- Flange between a robot's tilting wrist and its interchangeable grippers.
- Datum: the middle of the back face; x across, z up.
- Behind: a steel hub with a flat 19.8 mm wide and 28 high. It has M4 threads at (-4.5, 4.7) and (4.5, -4.7), and two 3 mm dowels standing out 4 mm at (-4.5, -4.7) and (4.5, 4.7).
- Two steel stops, 7 mm across flats, meet the back face at (12, 29) and (-12, -29). The first presses with up to 1.3 kN.
- Grippers: M5 screws at (±23, ±26) and 4 mm dowels at (±23, 0). Smaller ones use M4 at x = 0 and ±23, z = ±15, and at (±13, ±26).
- Gripper and moulding weigh up to 4 kg, and the plate's own mass takes from what the wrist can swing.
- 400 a year.

The stops fix the height: 29 mm plus half of a 7 mm nose is 32.5, so the plate is 65 mm tall. A width of 60 leaves 7 mm from the centres of the gripper's screws to the edge, or 4.5 mm of metal outside the M5 threads.

In 6061, 10 mm thick, it weighs 0.1 kg; steel would take 0.3 kg. The stop pushes the plate off the hub, so the hub screws hold it. It levers over the hub's lower edge, which puts 2.4 kN on the upper screw; an M4 of class 8.8, tightened to 3 N m, clamps with about 4 kN, so it holds. This screw lies 24 mm below the stop, and there 1.3 kN bends the plate with 32 N m. Across its counterbore and the dowel slot beside it that is about 40 MPa, so the plate stays flat. Hard anodising protects it from the steel stops and from gripper changes.

The two hub screws have their heads sunk 4.5 mm into the front, so a gripper lies flat. The 3 mm dowels take the twist off them. One fits a hole and the other a short slot, which forgives small errors in their spacing.

Most gripper threads go right through. The four M4 at (±13, ±26) are blind, because a stop lands just behind two of them. The plate is milled from flat bar.

The model, in build123d:

```python
"""Tool plate. The gripper's face is y = -TOOL_T."""

from build123d import *

BACK = (0, 1, 0)
FRONT = (0, -1, 0)
CUT = Mode.SUBTRACT
STANDING = (Align.CENTER, Align.CENTER, Align.MIN)
PITCH = {3: 0.5, 4: 0.7, 5: 0.8, 6: 1.0, 8: 1.25, 12: 1.75, 16: 2.0}  # ISO 261, coarse
CLEARANCE = {3: 3.4, 4: 4.5, 5: 5.5, 6: 6.6, 8: 9, 16: 17.5}  # ISO 273, medium
COUNTERBORE = {4: 8, 5: 10, 6: 11, 8: 15}
PLATE_DOWEL = (3, 8)
SLOT_PLAY = 1.5  # of a dowel, along its slot
LEAD_IN = 0.5
TOOL_W, TOOL_H, TOOL_T, TOOL_SCREWS = 60, 65, 10, [(-4.5, 4.7), (4.5, -4.7)]
PLATE_DOWELS_AT = [(x, -z) for x, z in TOOL_SCREWS]
TOOL_M5, TOOL_DOWELS = [(x, z) for x in (-23, 23) for z in (-26, 26)], [(-23, 0), (23, 0)]
TOOL_M4, TOOL_BLIND = [(x, z) for x in (-23, 0, 23) for z in (-15, 15)], [(x, z) for x in (-13, 13) for z in (-26, 26)]


def about(middle, size):
    return middle - size / 2, middle + size / 2


def rounded(us, vs, r=0):
    return [(us[0], vs[0], r), (us[1], vs[0], r), (us[1], vs[1], r), (us[0], vs[1], r)]


def outline(corners):
    """A sketch through (u, v) or (u, v, radius)."""
    with BuildSketch(mode=Mode.PRIVATE) as sketch:
        Polygon(*(c[:2] for c in corners), align=None)
        for u, v, r in (c for c in corners if len(c) > 2 and c[2]):
            fillet(sketch.vertices().sort_by_distance((u, v, 0))[0], r)
    return sketch.sketch


def prism(axis, section, span, mode=Mode.ADD, taper=0, blend=0):
    """A sketch or list of corners, extruded along x (y, z), y (x, z) or z (x, y); blend rounds the edges of its smaller end."""
    plane, sign = {"x": (Plane.YZ, 1), "y": (Plane.XZ, -1), "z": (Plane.XY, 1)}[axis]
    sketch = outline(section) if isinstance(section, list) else section
    with BuildPart(mode=Mode.PRIVATE) as bar:
        with BuildSketch(plane.offset(sign * span[0])):
            add(sketch)
        extrude(amount=sign * (span[1] - span[0]), taper=taper)
        if blend:
            fillet(bar.faces().filter_by(plane).sort_by(SortBy.AREA)[0].edges(), blend)
    add(bar.part, mode=mode)


def rod(points, way, d, length, mode=Mode.ADD):
    with Locations(*(Location(Plane(p, z_dir=way)) for p in points)):
        Cylinder(d / 2, length, align=STANDING, mode=mode)


def drill(points, way, d, depth):
    rod(points, way, d, depth, CUT)


def tap(points, way, d, depth):
    """A thread, and the core hole that runs on under it."""
    drill(points, way, d, depth)
    drill(points, way, d - PITCH[d], depth + 3 * PITCH[d])


def lead_in(points, way, d):
    with Locations(*(Location(Plane(p, z_dir=way)) for p in points)):
        Cone(d / 2 + LEAD_IN, d / 2, LEAD_IN, align=STANDING, mode=CUT)


def seat(points, way, d, depth):
    """A reamed or bored hole, H7."""
    drill(points, way, d, depth)
    lead_in(points, way, d)


def dowel_hole(points, way, dowel, spare=0):
    """Blind, so that the dowel can't work through: reamed for half its length, drilled a little further."""
    d, length = dowel
    drill(points, way, round(d - 0.2, 1), length / 2 + spare + 1.5)
    seat(points, way, d, length / 2 + spare)


def dowel_slot(points, way, along_line, d, depth):
    """For the second of two dowels: close across the line between them, free along it."""
    with BuildPart(mode=Mode.PRIVATE) as slots:
        with BuildSketch(*(Plane(p, along_line, way) for p in points)):
            SlotCenterToCenter(SLOT_PLAY, d)
        extrude(amount=depth)
    add(slots.part, mode=CUT)


def dowel_pair(points, way, dowel):
    """A hole and a slot for two dowels that are fast in the other piece."""
    dowel_hole(points[:1], way, dowel, 0.5)
    dowel_slot(points[1:], way, Vector(points[1]) - Vector(points[0]), dowel[0], dowel[1] / 2 + 0.5)


with BuildPart() as plate:
    prism("y", rounded(about(0, TOOL_W), about(0, TOOL_H), 5), (-TOOL_T, 0))
    for holes, d in ((TOOL_M5, 5), (TOOL_M4, 4), (TOOL_SCREWS, CLEARANCE[4])):
        drill([(x, 0, z) for x, z in holes], FRONT, d, TOOL_T)
    tap([(x, -TOOL_T, z) for x, z in TOOL_BLIND], BACK, 4, 5.5)
    seat([(x, -TOOL_T, z) for x, z in TOOL_DOWELS], BACK, 4, TOOL_T)
    dowel_pair([(x, 0, z) for x, z in PLATE_DOWELS_AT], FRONT, PLATE_DOWEL)
    drill([(x, -5.5, z) for x, z in TOOL_SCREWS], FRONT, COUNTERBORE[4], TOOL_T)

result = plate.part
```
